Each spring post between a mower's chassis and its floating body needs a cover against water and grass. Heights count from the chassis face, on the post's axis. At the foot a fixed neck, 18 mm across, rises from a plate at 3.5 to a height of 10, with a bead of 19.6 mm at 8.2 to 8.8. At the top a ball stud has a collar of 13 mm from 43 to 45.5, and above it a neck about 8 mm across. The body's socket begins at 50. Inside, a spring of 12.9 mm outside diameter bends. The neck's bore opens into a blind well, sealed from outside, that holds about 11 cm³ of air.

The stud rises 10 mm and tilts 20 degrees to any side, thousands of times. At full lift the cover may pull with 10 N at most and must stay on at both ends. Yearly need: 40,000.

The travel calls for a bellows, and sun and water call for EPDM. Six folds between 9.3 and 13.5 mm mean radius, with a wall of 1.8 mm along the radius and so 0.9 mm thick on the slope, share the 10 mm of lift. I estimate a pull of 9 N at full lift, still to be tested. The valleys leave 2 mm round the spring.

That pull would strip a plain sleeve, so both ends hook on. The foot is thickened to 11.3 mm radius, and a groove in it snaps over the neck's bead, 0.4 mm tighter in radius. At the top a lip lies over the stud's collar and closes on the neck behind it. It ends at 47.9, below the socket.

The boot also has to breathe. Boot and well hold about 19 cm³ of air, and the lift adds 4 (413 mm² x 10 mm). In a closed boot the pressure falls by about 18 kPa, which adds 7 N to the rubber's 9: 16 N, where 10 are allowed. So the lowest fold has a 1 mm hole up through its underside, 12 mm from the axis, where rain runs past it. Even when the body is lifted within half a second, the air drawn through it adds less than 0.1 N, which leaves the rubber's 9 N.

The boot is pressed between two mould halves round a core and stripped off it, which the rubber's stretch allows in spite of the folds. The breather hole is punched afterwards.

The model, in build123d:

```python
"""Post boot. Hooked at both ends, so that it stays on when the body is lifted."""

import math
from build123d import *

CUT = Mode.SUBTRACT
CORNER = 1.5
POST_CAP_THICK, POST_NECK_Z, BALL_Z = 3.5, 10, 56
NECK_BEAD_R, NECK_BEAD_Z, NECK_CREST_Z, BOOT_FOOT_R, BOOT_STRETCH = 9.8, 8, 8.8, 11.3, 0.4  # the boot's foot snaps over a bead on the cap's neck
BOOT_LIP = [(3.7, 3.6), (6.1, 2.5), (7.9, 2.5), (7.9, 3.4), (3.7, 4.9)]  # (r, z) from the stud's seat: it hooks over the collar and closes on the neck
BOOT_VENT_D, BOOT_VENT_R = 1, 12  # a breather up through the lowest fold's underside: diameter, distance from the axis
STUD_Z = BALL_Z - 13


def outline(points, grow=0.0, plane=Plane.XY):
    """A closed wire through corners (u, v) or (u, v, radius), set out by grow."""
    spots = [Vector(*p[:2]) for p in points]
    hand = math.copysign(1, sum(a.cross(b).Z for a, b in zip(spots, spots[1:] + spots[:1])))
    ends, edges = [], []
    for k, corner in enumerate(points):
        come, go = (spots[k] - spots[k - 1]).normalized(), (spots[(k + 1) % len(spots)] - spots[k]).normalized()
        turn = math.atan2(come.cross(go).Z, come.dot(go))
        tip = spots[k] + Vector((come + go).Y, -(come + go).X) * (hand * grow / (1 + come.dot(go)))
        if len(corner) > 2 and corner[2]:
            radius = max(corner[2] + grow * hand * math.copysign(1, turn), 0.4)
            leg = radius * math.tan(abs(turn) / 2)
            ends.append((tip - come * leg, tip + go * leg))
            edges.append([Edge.make_tangent_arc(ends[-1][0], come, ends[-1][1])])
        else:
            ends.append((tip, tip))
            edges.append([])
    return plane * Wire([e for k, arc in enumerate(edges) for e in (*arc, Edge.make_line(ends[k][1], ends[(k + 1) % len(ends)][0]))])


def turned(profile):
    """A profile (r, z) or (r, z, radius) revolved about z."""
    return Solid.revolve(Face(outline(profile, 0, Plane.XZ)), 360, Axis.Z).rotate(Axis.Z, 17)


def neck_bead(under=0.0):
    crest = NECK_BEAD_R - under
    return turned([(crest - 1.8, NECK_BEAD_Z - 0.2), (crest, NECK_BEAD_Z + 0.2), (crest, NECK_CREST_Z), (crest - 0.8, POST_NECK_Z), (crest - 1.8, POST_NECK_Z)])


def folds(inner, outer, low, high, count):
    """The middle line of a bellows, from a valley at low to a valley at high."""
    return [((inner, outer)[k % 2], low + (high - low) * k / (2 * count)) for k in range(2 * count + 1)]


BOOT_LINE = [(9.3, POST_CAP_THICK + CORNER), *folds(9.3, 13.5, 11, STUD_Z - 2.5, 6), (7, STUD_Z), (7, STUD_Z + 2.5)]


def sleeve(line, wall):
    return [*((r - wall / 2, z) for r, z in line), *((r + wall / 2, z) for r, z in line[::-1])]


(r, foot), (_, fold), (_, crest) = BOOT_LINE[:3]
with BuildPart() as boot:
    add(turned(sleeve(BOOT_LINE, 1.8)))
    add(turned([(r, foot), (BOOT_FOOT_R, foot), (BOOT_FOOT_R, fold + 1), (r, fold)]))
    add(turned(BOOT_LIP).moved(Pos(0, 0, STUD_Z)))
    add(neck_bead(BOOT_STRETCH), mode=CUT)
    add(Solid.make_cylinder(BOOT_VENT_D / 2, crest - fold, Plane((BOOT_VENT_R, 0, fold))), mode=CUT)  # ends inside the fold, short of its upper wall

result = boot.part
```
